This hub joins the right coarse-focus knob of a microscope to its shaft, and takes the thrust of the washer that sets the knob's drag. Measure from the face where the knob seats, positive toward the stand.

- Knob: three M3 screws on radius 18.5, reaching 5 mm in; up to 320 N mm.
- Coarse shaft: a 6 mm tube that ends at 2.7 mm. It must be held fast, yet come off for service.
- Fine shaft: 2.8 mm, passes right through and turns freely; guide it with little play.
- Drag: a keyed washer, 26 mm across, with its face at 9.5 mm, adjustable by 0.25 mm either way. On it lies a wave washer, 15.2 x 22 mm, 6 to 75 N. It works at 1 mm high and must never go below 0.75 mm.
- The adjusting ring round the keyed washer has a 26.6 mm opening and comes as near as 9.25 mm.

Room: 56 mm across. 2,000 a year.

All the working surfaces share one axis, so the hub is turned from 6061 bar, then drilled and tapped in a jig and anodised.

It is a disc of 46 x 8.5 mm, wide enough to hold the three M3 threads. The 6.02 mm bore takes the coarse shaft. An M4 set screw, tapped in from the edge, clamps it and can be undone; 320 N mm is only 107 N at the shaft's surface.

Beyond the shaft's end the bore narrows to a reamed land, 2.83 mm across and 2 mm long, which guides the fine shaft with 0.03 mm of play.

The disc's inner face, at 8.5 mm, gives the wave washer its 1 mm. A rim round the washer, 26 mm outside, 22.6 mm inside and 0.75 mm high, meets the keyed washer before the spring can be flattened further. It fits inside the adjusting ring's opening.

CAD program (FreeCAD, mm):

```python
"""Knob hub.

Z points away from the stand, and the knob seats at z = 63: what lies s mm from that face toward the stand is at z = 63 - s.
"""

from math import cos, radians, sin

import FreeCAD as App
import Part
from FreeCAD import Vector

TENSION_TRAVEL = (-0.25, 0.25)  # between two stops: 6 to 75 N on the wave washer
DOWN = Vector(0, 0, -1)
FORE = Vector(-1, 0, 0)


def polar(r, angle, z):
    return Vector(r * cos(radians(angle)), r * sin(radians(angle)), z)


def turned(d, z0, z1):
    """A cylinder on the Z axis, from z0 up to z1."""
    return Part.makeCylinder(d / 2, z1 - z0, Vector(0, 0, z0))


HUB_Z = 63
HUB_SCREWS = [polar(18.5, 60 + 120 * k, HUB_Z) for k in range(3)]
HUB_TAPS = [Part.makeCylinder(3 / 2, 12, p, DOWN) for p in HUB_SCREWS]
KEYED_Z, KEYED_T = 52.5, 1  # this washer keeps the knob from dragging the adjusting ring round
JOURNAL_D, JOURNAL_Z = 2.83, 61  # the fine shaft runs in a reamed land, beyond the coarse shaft's seat
HUB_RIM, HUB_FLOOR = KEYED_Z + KEYED_T + TENSION_TRAVEL[1], 54.5  # the rim stops the keyed washer before the wave washer takes a set

hub = turned(26, HUB_RIM, HUB_FLOOR).fuse(turned(46, HUB_FLOOR, HUB_Z))
hub = hub.cut(turned(22.6, HUB_RIM, HUB_FLOOR))
hub = hub.cut(turned(6.02, HUB_RIM, JOURNAL_Z))
hub = hub.cut(turned(JOURNAL_D, HUB_RIM, HUB_Z))

# M4 grub screw, from outside the hub into the shaft's seat
grub_tap = Part.makeCylinder(4 / 2, 22, Vector(24, 0, 58.7), FORE)
for hole in HUB_TAPS + [grub_tap]:
    hub = hub.cut(hole)

result = hub.removeSplitter()
Part.show(result)
```
